A waterjet boat draws its water through a flat in the hull's bottom. This part is that flat. All positions are in mm from the centre of the water's mouth, y aft.

- Side edges meet the bottom plates at x = ±170; the ends meet a keel fairing at y = -525 and the transom at y = 525. The fairing slopes only 4 degrees from the flat, and no frame crosses that seam; the nearest stringers stand at x = ±290.
- The cast intake duct lies on top, within x ±160 and y -305 to 315. Its sole has 16 M6 threads: x ±152 at y ±46 and ±138; x ±126 at y ±230; x ±48 at y ±286.
- A grate, 560 x 284 with round ends and 6 thick, lies against the duct's sole and must end flush with the bottom.
- Nothing may stand out into the flow.
- Water pressure at speed: 55 kPa. Salt water.
- 40 a year.

The plate has to join the welded bottom, so it is laser-cut from 5052-H32. It is 340 wide and 1,050 long.

The grate sets the thickness. At 6 mm both faces come level, one on the duct's sole and one in the flow. The aft solid panel, 340 x 243 between the opening and the transom, then sees about 0.44 x 0.055 x (243/6)² = 40 MPa, taken as held on all four sides, since the duct's sole stiffens the opening's edge.

The forward panel is too weak without a floor in the hull. The fairing runs on almost in line and doesn't hold its welded end, so the panel spans the 340 mm between its side seams, at up to 0.5 x 0.055 x (340/6)² = 88 MPa; welded 5052 can yield at 65. The hull's designer is therefore asked for a floor across the seam at y = -525: 6 mm plate on edge, 120 high at the middle, welded to the bottom and to both stringers, with a drain notch 20 high at x = ±150. The panel then spans 243 mm and sees at most 0.5 x 0.055 x (243/6)² = 45 MPa. The floor, bearing a strip 292 wide over 580 mm, sees (0.055 x 292 x 580²/8) / (6 x 120²/6) = 47 MPa. The plate is released for cutting only once the hull's drawings show this floor.

The opening is 562 x 286, which leaves 1 mm round the grate. The sixteen 6.6 mm holes are sunk to 13.5 mm at 90 degrees, so the M6 heads lie flush. Beside the long edges only 2.25 mm of metal is left between a sink and the opening, so hole positions matter. They are drilled after the hull is welded, from a template of the duct's foot, as welding would pull laser-cut holes out of place.

CAD program (build123d, mm):

```python
"""Intake plate. Here y runs aft from the stem head and z up from the keel: the mouth's centre lies at y = 6424.6, the face under the duct at z = 81.4."""

import math
from build123d import *

HALF_BEAM = 1100
CHINE = 310
DEADRISE = 18
BOTTOM_INSET = 245
BOTTOM_T = 6
TRANSOM = 6950  # inner face of its upright part
SOLE_KNEE = 5900
SOLE_HALF = 170
JET_Z = 260
FOOT_SCREW_X = 152
DUCT_DIVE = 28
DUCT_BEND = 600
DUCT_NECK = 40
GRATE = (560, 284)


def sin(a):
    return math.sin(math.radians(a))


def cos(a):
    return math.cos(math.radians(a))


def tan(a):
    return math.tan(math.radians(a))


def box_from(x0, x1, y0, y1, mode=Mode.ADD):
    """A rectangle in the open sketch, by its edges."""
    with Locations(((x0 + x1) / 2, (y0 + y1) / 2)):
        Rectangle(abs(x1 - x0), abs(y1 - y0), mode=mode)


BOTTOM_TOP = CHINE - BOTTOM_T


def bottom_z(x):
    """Height of the bottom's inner face in the parallel body."""
    return BOTTOM_TOP - (HALF_BEAM - BOTTOM_INSET - x) * tan(DEADRISE)


def paired(places):
    return [(side * x, y) for x, y in places for side in (1, -1)]


SOLE = bottom_z(SOLE_HALF)
DUCT_KNEE = Vector(0, TRANSOM - DUCT_NECK - DUCT_BEND * tan(DUCT_DIVE / 2), JET_Z)
MOUTH_Y = DUCT_KNEE.Y - (JET_Z - SOLE) / tan(DUCT_DIVE)
FOOT_STRAIGHT, FOOT_SINK = (GRATE[0] - GRATE[1]) / 2, 13.5
FOOT_SCREWS = paired([(FOOT_SCREW_X, MOUTH_Y + FOOT_STRAIGHT * k / 3) for k in (-3, -1, 1, 3)] + [((FOOT_SCREW_X + 4) * sin(a), MOUTH_Y + side * (FOOT_STRAIGHT + (FOOT_SCREW_X + 4) * cos(a))) for side in (-1, 1) for a in (18, 54)])

with BuildPart() as plate:
    with BuildSketch(Plane.XY.offset(SOLE)):
        box_from(-SOLE_HALF, SOLE_HALF, SOLE_KNEE, TRANSOM)
        with Locations((0, MOUTH_Y)):
            SlotOverall(*(size + 2 for size in GRATE), rotation=90, mode=Mode.SUBTRACT)
    extrude(amount=-BOTTOM_T)
    with Locations(*(Location((x, y, SOLE - BOTTOM_T), (180, 0, 0)) for x, y in FOOT_SCREWS)):
        CounterSinkHole(3.3, FOOT_SINK / 2, BOTTOM_T, 90)

result = plate.part
```
